If a robot's first axis overruns, a pin under its turning plate must strike a fixed lug on the base. Heights are measured down from the plate's underside.

- The plate is 20 mm thick, with a 30 mm bore at 165 mm from the axis. An M10 screw comes down through the housing above it.
- The lug's top lies 40 mm down, and the lug reaches past 70 mm.
- A bought polyurethane sleeve, 38 mm outside, 45 long, with a 23.4 mm bore, cushions the blow.
- The drive can lean on the stop with 1,100 N m, which must not bend the pin for good.
- A full-speed overrun is about 500 J. The pin may then bend but must not break off, and must be easy to replace.
- 400 a year, plus spares.

The drive's peak gives 1,100 / 0.165 = 6.7 kN at the sleeve. The pin should stay straight under that, yet yield without snapping in a crash, so I turn it from mild steel S235 and leave it soft.

The shank is 24 mm, a press fit in the sleeve, and 52 mm long below the collar. Sleeve and lug overlap from 40 to 56 mm down. From the middle of that to the end of the root radius is 37 mm, so the bending stress is 6,700 × 37 / 1,357 = 183 MPa, below the 215 MPa yield of S235 bar this thick. A 5 mm radius at the root spreads the strain when the pin does bend. The crash itself is still to be tested.

A 44 × 6 mm collar bears on the plate. The 19 mm spigot stays 1 mm short of the bore's end, so the M10 screw in its 20 mm thread pulls the collar tight.

The part in CadQuery (millimetres):

```python
"""Stop pin."""

import math
import cadquery as cq

PITCH = 1.5
SLIP = 0.04
LEAD_IN = 0.5
DRILL_POINT = 140

PLATE_T = 20
STOP_SPIGOT = (30, PLATE_T - 1)
STOP_COLLAR = (44, 6)
STOP_SHANK = (24, 52)
STOP_ROOT = 5
STOP_TAP = (10, 20)

shank_r = STOP_SHANK[0] / 2
collar_r = STOP_COLLAR[0] / 2
spigot_r = (STOP_SPIGOT[0] - SLIP) / 2
bottom = -STOP_COLLAR[1] - STOP_SHANK[1]
top = STOP_SPIGOT[1]

# a turned piece: the (r, z) line with a lead-in at both ends
pin = (
    cq.Workplane("XZ")
    .moveTo(0, bottom)
    .lineTo(shank_r - LEAD_IN, bottom)
    .lineTo(shank_r, bottom + LEAD_IN)
    .lineTo(shank_r, -STOP_COLLAR[1] - STOP_ROOT)
    .radiusArc((shank_r + STOP_ROOT, -STOP_COLLAR[1]), STOP_ROOT)
    .lineTo(collar_r, -STOP_COLLAR[1])
    .lineTo(collar_r, 0)
    .lineTo(spigot_r, 0)
    .lineTo(spigot_r, top - LEAD_IN)
    .lineTo(spigot_r - LEAD_IN, top)
    .lineTo(0, top)
    .close()
    .revolve(360, (0, 0, 0), (0, 1, 0))
)

d, depth = STOP_TAP
drill_r = (d - PITCH) / 2
drill_depth = depth + 2 * PITCH
point = drill_r / math.tan(math.radians(DRILL_POINT / 2))

tapped = (
    cq.Workplane("XZ", origin=(0, 0, top))
    .polyline([
        (0, 0.01),
        (d / 2, 0.01),
        (d / 2, -depth),
        (drill_r, -depth),
        (drill_r, -drill_depth),
        (0, -drill_depth - point),
    ])
    .close()
    .revolve(360, (0, 0, 0), (0, 1, 0))
)

result = pin.cut(tapped)
```
